Two driven wheels under each foot move a toy robot over hard floors, and each needs a tyre: 400,000 a year.

Datum: the wheel's axis, at its inner face. The rim is a smooth acetal cylinder, 21.5 mm in diameter and 4.5 mm wide, without flanges. The axis should stand about 12.5 mm above the floor. The wheel turns in a window that reaches from 0.25 mm inside the datum to 5.05 mm outside it.

One foot may carry the whole toy, 4.1 N, on its two tyres. A stalled motor puts 35 mN m on each wheel. The tyre must slip on the floor before that happens, and must not creep on its rim. It must leave no marks.

Grip on the floor and a hold on a plain rim both call for a soft, elastic ring. TPE gives that and is injection-moulded in one shot without curing.

The ring is 4.5 mm wide, as the rim is, and 2 mm thick. Its bore is 21 mm, so it is stretched by 0.5 / 21 = 2.4 % there, by 0.4 / 25 = 1.6 % at the outside, and by 2 % on average. With a modulus of 5 MPa that means 5 × 4.5 × 2 × 0.02 = 0.9 N of tension, and a friction of 0.5 then holds 2π × 0.9 × 0.5 × 10.75 = 30 mN m. On the floor the tyre slips at about 2.05 N × 0.8 × 12.5 mm = 21 mN m, below both this and the stall. Modulus and friction are assumed, so creep has to be tested.

The outside is moulded at 25 mm and grows to about 25.4 mm on the rim, which lifts the axis by 0.2 mm. Both outer edges are rounded by 0.6 mm, so the tyre scrubs less in turns.

CAD program (OpenSCAD, mm):

```openscad
// Tyre.

$fn = 96;

WHEEL_D = 25;
WHEEL_W = 4.5;
TYRE_T = 2;
FILLET_R = 0.6;

module tyre() {
    rotate_extrude()
        union() {
            // tread side, with rounded outer corners
            translate([WHEEL_D / 2 - TYRE_T, 0])
                intersection() {
                    square([TYRE_T, WHEEL_W]);
                    translate([-TYRE_T, 0])
                        offset(r = FILLET_R)
                            offset(delta = -FILLET_R)
                                square([2 * TYRE_T, WHEEL_W]);
                }
        }
}

tyre();
```
